- Closes a robot's gearbox from the inside, presses its motor home and helps carry the deck.
- Datum: x forward, h up from the base under the axle; z outward from a plane 0.3 off the robot's middle, where a second gearbox begins 0.6 away.
- Motor: axis (−27.2, 12.1), rear face at z 2.1. Tail 10 wide, 2 long, with a flat 4.2 from the axis, facing 80° up from forward. Holds 3 mN m.
- Rods 3 mm at (−14.9, 20.7), (−2.6, 29.3), (−19.3, 37.4), ending at z 2.7, 1.8, 2.7. Spacer tubes on the first two end at z 9.1 and 5.1.
- Axle: 3 mm journal at (0, 14.5), z 10.7 to 16.2; gear 24.7 wide beyond, to z 24.2.
- Outer plate: screws 2.2 at (−13.8, 4.7), (−33.8, 29), bosses ending at z 24.1.
- Base below, deck at h 42: 2.9 screws at z 4.9, x −3 below, x −30 and 4 above.
- Two motor leads enter from the front. Battery box from x 14.2.
- Yearly need: 2,000.

The motor fills the depth, so the wall behind it is only 1.5 mm. A pad reaches 0.04 mm past the motor's rear face and presses it against the outer plate. The hole in the pad has the tail's flat, which sets the motor's angle and takes its torque. A 45° lead-in helps it enter.

ABS suits an injection-moulded part with this many bosses, and its plain 3.2 mm bore is enough for a slow axle. That bearing stands 15.9 mm high, leaving the gear 0.3 mm of play.

Rods slide into 3.1 mm seats, since they are already held at their other ends. Two deep cups carry the joining screws' heads close to the outer plate, so short screws reach it.

A front wall stiffens the frame. It is cut back below 20.2 mm, where the output gear would touch it, and has an opening for the leads. Three feet take the screws from base and deck. The rear stays open.

CAD program (CadQuery, mm):

```python
"""Right frame. The inner half of a gearbox, with its front wall: z runs outward from the robot's middle."""

from math import cos, radians, sin, tan
import cadquery as cq


def polar(centre, radius, angle):
    return (centre[0] + radius * cos(radians(angle)), centre[1] + radius * sin(radians(angle)))


GEARBOX_H = 42
AXLE_H = 14.5
SMALL_CLEAR = 2.4
LARGE_PILOT = 2.3
GEARBOX_DEPTH = 34.7
GEARBOX_REAR = -38.5
GEARBOX_FRONT = 13
WALL, THIN_WALL, DRAFT, LEAD_IN, ROOT_R = 2, 1.5, 0.6, 0.3, 0.5  # WALL is the outer plate's, THIN_WALL this frame's
TIE_AT = (-19.3, 37.4)
ROD_D = 3
SLIP_BORE = 3.1
RUN_PLAY = 0.2
RUN_BORE = ROD_D + RUN_PLAY
MODULE = 0.5
PINION_TEETH = 12
WHEEL_TEETH = 48
CENTRES = MODULE * (PINION_TEETH + WHEEL_TEETH) / 2
LAST_MESH, TRAIN_MESH = 100, 215
AXLE_AT = (0, AXLE_H)
SECOND_AT = polar(AXLE_AT, CENTRES, LAST_MESH)
FIRST_AT = polar(SECOND_AT, CENTRES, TRAIN_MESH)
MOTOR_AT = polar(FIRST_AT, CENTRES, TRAIN_MESH)
COMPOUND_L = 8
OUTPUT_L = 8
THRUST_H = 0.4
END_PLAY = 0.1
GEAR_STEP = 4
TUBE_L = 15
TUBE_PLAY = 0.2
FIRST_DEPTH = WALL + THRUST_H + END_PLAY
SECOND_DEPTH = FIRST_DEPTH + GEAR_STEP
OUTPUT_DEPTH = SECOND_DEPTH + GEAR_STEP
TUBE_START = COMPOUND_L + END_PLAY
MOTOR_L = 25
MOTOR_DEPTH = 7.6
MOTOR_TAIL_D = 10
MOTOR_FLAT = 4.2
MOTOR_CLOCK = 80
POST_LIP = 3
MOTOR_GRIP, MOTOR_PAD_D, TAIL_LEAD_IN = 0.04, 14, 0.6  # posts, tail hole and pad all press on the motor
JOIN_SCREWS = ((-13.8, 4.7), (-33.8, 29))
JOIN_DEPTH = MOTOR_DEPTH + POST_LIP
CUP_D = 8
CUP_BORE = 5.2
ROD_BOSS_D, ROD_BOSS_H, ROD_SEAT_L = 6, 6.5, 3
FOOT_W, FOOT_H, FOOT_L, FOOT_HOLE_Z = 5.8, 7.5, 7.8, 4.9
FRAME_FOOT_X = -3
DECK_FOOT_XS = (-30, 4)
SKIRT_DEPTH, SKIRT_H = 15.5, 20.2
PORT_H, PORT_W, PORT_DEPTH = 25.5, 6, 6
JOURNAL_L = 5.5
AXLE_PLAY_IN = 0.3
INNER_BEARING_H = GEARBOX_DEPTH - OUTPUT_DEPTH - OUTPUT_L - AXLE_PLAY_IN


def mouth(bore):
    """The chamfer of a bore in a face that looks up."""
    return cq.Workplane(obj=cq.Solid.makeCone(bore / 2, bore / 2 + LEAD_IN, LEAD_IN, cq.Vector(0, 0, -LEAD_IN)))


def drafted(diameter, height):
    """A round boss or core, with draft from its root."""
    return cq.Workplane(obj=cq.Solid.makeCone(diameter / 2, diameter / 2 - height * tan(radians(DRAFT)), height))


def cored(bore, depth):
    """A cored hole that widens upward from its nominal size, with a chamfered mouth."""
    top = bore + 2 * depth * tan(radians(DRAFT))
    return cq.Workplane(obj=cq.Solid.makeCone(bore / 2, top / 2, depth)).union(mouth(top).translate((0, 0, depth)))


def roots(body, points):
    """The edges round the feet of the bosses at those points."""
    feet_at = [cq.Vector(x, y, THIN_WALL) for x, y in points]
    return body.edges("%CIRCLE").filter(lambda e: any((e.Center() - at).Length < 0.01 for at in feet_at))


def foot_hole(x, top):
    """The pilot hole of a screw from the deck (top) or from the base."""
    return cq.Plane(origin=(x, GEARBOX_H if top else 0, FOOT_HOLE_Z), xDir=(1, 0, 0), normal=(0, -1 if top else 1, 0))


def cable_port():
    """The opening for the motor leads in the frame's front corner."""
    return cq.Workplane(origin=(GEARBOX_FRONT, PORT_H, 0)).rect(3 * WALL, PORT_W).extrude(PORT_DEPTH, taper=3)


def cup_bore():
    """The well that a joining screw's head sinks into."""
    return drafted(CUP_BORE, GEARBOX_DEPTH - JOIN_DEPTH - WALL)


def bearing_relief():
    """The wider bore behind the axle's inner bearing."""
    return drafted(RUN_BORE + 2 * RUN_PLAY, INNER_BEARING_H - JOURNAL_L)


def motor_tail(play=0):
    """The rear boss, whose flat keeps the motor from turning."""
    return (
        cq.Sketch()
        .circle((MOTOR_TAIL_D + play) / 2)
        .push([(MOTOR_FLAT + play / 2 + MOTOR_TAIL_D / 2, 0)])
        .rect(MOTOR_TAIL_D, MOTOR_TAIL_D, mode="s")
        .reset()
    )


rod_tops = [(at, GEARBOX_DEPTH - (depth + TUBE_START + TUBE_L + TUBE_PLAY)) for at, depth in ((FIRST_AT, FIRST_DEPTH), (SECOND_AT, SECOND_DEPTH))]
pad_top = GEARBOX_DEPTH - MOTOR_DEPTH - MOTOR_L + MOTOR_GRIP
feet = [(FRAME_FOOT_X, False)] + [(x, True) for x in DECK_FOOT_XS]

frame = cq.Workplane(origin=(GEARBOX_REAR, 0, 0)).box(GEARBOX_FRONT - GEARBOX_REAR, GEARBOX_H, THIN_WALL, centered=False)

# a pad presses the motor onto the plate's posts; the flat of its hole clocks the motor and takes its torque
frame = frame.union(cq.Workplane(origin=(*MOTOR_AT, 0)).circle(MOTOR_PAD_D / 2).extrude(pad_top))
tail_plane = cq.Plane(
    origin=(*MOTOR_AT, pad_top - TAIL_LEAD_IN),
    xDir=(cos(radians(MOTOR_CLOCK)), sin(radians(MOTOR_CLOCK)), 0),
    normal=(0, 0, 1),
)
tail_hole = cq.Workplane(tail_plane).placeSketch(motor_tail(-MOTOR_GRIP)).extrude(-pad_top)
tail_mouth = (
    cq.Workplane(tail_plane)
    .placeSketch(
        motor_tail(-MOTOR_GRIP),
        motor_tail(2 * TAIL_LEAD_IN - MOTOR_GRIP).moved(cq.Location(cq.Vector(0, 0, TAIL_LEAD_IN))),
    )
    .loft()
)
frame = frame.cut(tail_hole).cut(tail_mouth)

# front wall, cut back where the output gear passes
front_wall = (
    cq.Workplane(origin=(GEARBOX_FRONT - THIN_WALL / 2, GEARBOX_H / 2, THIN_WALL))
    .rect(THIN_WALL, GEARBOX_H)
    .extrude(GEARBOX_DEPTH - THIN_WALL - WALL - END_PLAY, taper=DRAFT)
)
skirt = (
    cq.Workplane(origin=(GEARBOX_FRONT, 0, GEARBOX_DEPTH - SKIRT_DEPTH))
    .rect(4 * THIN_WALL, 2 * SKIRT_H)
    .extrude(SKIRT_DEPTH, taper=-DRAFT)
)
frame = frame.union(front_wall).cut(skirt).cut(cable_port())

# feet for the screws from base and deck
frame = frame.union(
    cq.Workplane(origin=(0, 0, THIN_WALL))
    .pushPoints([(x, GEARBOX_H - FOOT_H / 2 if top else FOOT_H / 2) for x, top in feet])
    .rect(FOOT_W, FOOT_H)
    .extrude(FOOT_L - THIN_WALL, taper=DRAFT)
)
for x, top in feet:
    frame = frame.cut(cq.Workplane(foot_hole(x, top)).circle(LARGE_PILOT / 2).extrude(FOOT_H))

# cups for the joining screws
for x, y in JOIN_SCREWS:
    frame = frame.union(drafted(CUP_D, GEARBOX_DEPTH - JOIN_DEPTH).translate((x, y, 0)))
frame = roots(frame, JOIN_SCREWS).fillet(ROOT_R)
for x, y in JOIN_SCREWS:
    frame = frame.cut(cup_bore().translate((x, y, 0)))
frame = frame.cut(cq.Workplane().pushPoints(JOIN_SCREWS).circle(SMALL_CLEAR / 2).extrude(GEARBOX_DEPTH))

# rod seats and the axle's inner bearing
bosses = rod_tops + [(TIE_AT, ROD_BOSS_H), (AXLE_AT, INNER_BEARING_H)]
for at, top in bosses:
    frame = frame.union(drafted(ROD_BOSS_D, top).translate((*at, 0)))
frame = roots(frame, [at for at, top in bosses]).fillet(ROOT_R)
for at, top in rod_tops + [(TIE_AT, ROD_BOSS_H)]:
    frame = frame.cut(cq.Workplane(origin=(*at, THIN_WALL)).circle(SLIP_BORE / 2).extrude(ROD_SEAT_L))
    frame = frame.cut(cored(SLIP_BORE, top - THIN_WALL - ROD_SEAT_L).translate((*at, THIN_WALL + ROD_SEAT_L)))
frame = frame.cut(bearing_relief().translate((*AXLE_AT, 0)))
frame = frame.cut(cored(RUN_BORE, JOURNAL_L).translate((*AXLE_AT, INNER_BEARING_H - JOURNAL_L)))

result = frame
```
